An electronics chassis is bolted to one end cap of a pressure hull. Its free end needs feet, four of them at 45° to the vertical. Datum: the front face of the end plate, which has a radius of 138 mm; radii are from the hull axis.

Each foot is held by two M4 countersunk screws from behind, at radii 110 and 123 mm. During assembly the hull tube slides over the feet from the front. Its bore is 143 mm in radius, give or take 1.5, with polished seal bores, 145 mm in radius, at its ends that mustn't be scratched. Then the front cap arrives. Its bore, 129 mm in radius, starts 10 mm ahead of the datum and runs to 59 mm. It must lift the chassis and hold it central.

The free end weighs about 200 N, shared by the lower two feet. Dry inside. Four per vehicle, so 24 a year.

One foot does two jobs at two radii. A shoe at 141 mm, only 9 mm long, rides in the tube. It stands 3 mm proud of the end plate, so metal never touches the seal bores, and it still passes if the tube is 1.5 mm tight. It stops 1 mm short of the front cap.

Ahead of it a land at 128.8 mm radius sits in the cap's bore with 0.2 mm to spare. From 27 to 47 mm the nose tapers in by 7 mm. In the seal bore each lower foot can sit 4 mm low, so the cap picks up the taper first and lifts it.

Acetal slides dry and is too soft to scratch the polished bores. Each lower foot carries 200 / (2 cos 45°) = 141 N, a light load. The whole profile is flat, so it is milled from 15 mm plate with a 4 mm cutter, and the two M4 holes are tapped 14 mm deep from the back. The cutter leaves a 2 mm radius in the corner between shoe and land, which is drawn sharp. At the cap's edge this radius stands 2 - √(2² - 1²) = 0.27 mm above the land, more than the 0.2 mm to spare, but the 1 mm chamfer on the cap's bore clears it; that chamfer must stay. It must not be laser-cut: acetal this thick melts and can catch fire, and its fumes are toxic.

CAD program (OpenSCAD, mm):

```openscad
// Runner. Its shoe carries the chassis through the tube; the fore closure lifts it by its taper and holds it in its bore. y is from the hull's axis.

$fn = 96;
eps = 0.01;

CLOSURE_BORE_R = 129;
RUNNER_T = 15;
RUNNER_L = 47;
RUNNER_FOOT = 102;
RUNNER_SCREWS = [110, 123];
SHOE_R = 141;
SHOE_L = 9;
RUNNER_LAND = 27;
RUNNER_TAPER = 7;

SCREW = 4;
SCREW_PITCH = 0.7;
SCREW_DEPTH = 14;

function unit(v) = v / norm(v);

// The arc of radius r that rounds the corner p between its neighbours a and b.
function arc(a, p, b, r) =
    let (
        u = unit(a - p),
        v = unit(b - p),
        half = acos(u * v) / 2,
        centre = p + unit(u + v) * r / sin(half),
        from = p + u * r / tan(half) - centre,
        to = p + v * r / tan(half) - centre,
        start = atan2(from[1], from[0]),
        sweep = atan2(cross(from, to), from * to),
        steps = ceil($fn * abs(sweep) / 360) + 1
    )
    [for (i = [0 : steps])
        let (angle = start + sweep * i / steps)
        centre + r * [cos(angle), sin(angle)]];

function xy(c) = [c[0], c[1]];

// A closed profile; a corner's third figure is a radius.
module outline(corners) {
    n = len(corners);
    polygon([
        for (i = [0 : n - 1])
            let (c = corners[i])
            each len(c) == 3
                ? arc(xy(corners[(i + n - 1) % n]), xy(c), xy(corners[(i + 1) % n]), c[2])
                : [c]
    ]);
}

// A tapped hole along +x.
// depth is the thread's; the drill goes two and a half pitches further.
module tapped(size, depth, pitch) {
    r = round((size - pitch) * 20) / 40;
    drill_depth = depth + 2.5 * pitch;
    rotate([0, 90, 0])
        rotate_extrude()
            polygon([
                [0, -eps],
                [size / 2, -eps],
                [size / 2, depth],
                [r, depth],
                [r, drill_depth],
                [0, drill_depth + r * tan(31)]
            ]);
}

// The height at which a flank of the runner meets a round of radius r.
function flank(r) = round(sqrt(r * r - RUNNER_T * RUNNER_T / 4) * 10) / 10;

shoe = flank(SHOE_R);
land = flank(CLOSURE_BORE_R - 0.2);

module runner() {
    difference() {
        linear_extrude(RUNNER_T, center = true)
            outline([
                [0, RUNNER_FOOT],
                [0, shoe, 1],
                [SHOE_L - 5, shoe, 2],
                [SHOE_L, shoe - 7],
                [SHOE_L, land],
                [RUNNER_LAND, land, 20],
                [RUNNER_L, land - RUNNER_TAPER, 2],
                [RUNNER_L, land - 2 * RUNNER_TAPER, 2],
                [RUNNER_LAND, RUNNER_FOOT, 10]
            ]);
        for (y = RUNNER_SCREWS)
            translate([0, y, 0])
                tapped(SCREW, SCREW_DEPTH, SCREW_PITCH);
    }
}

runner();
```
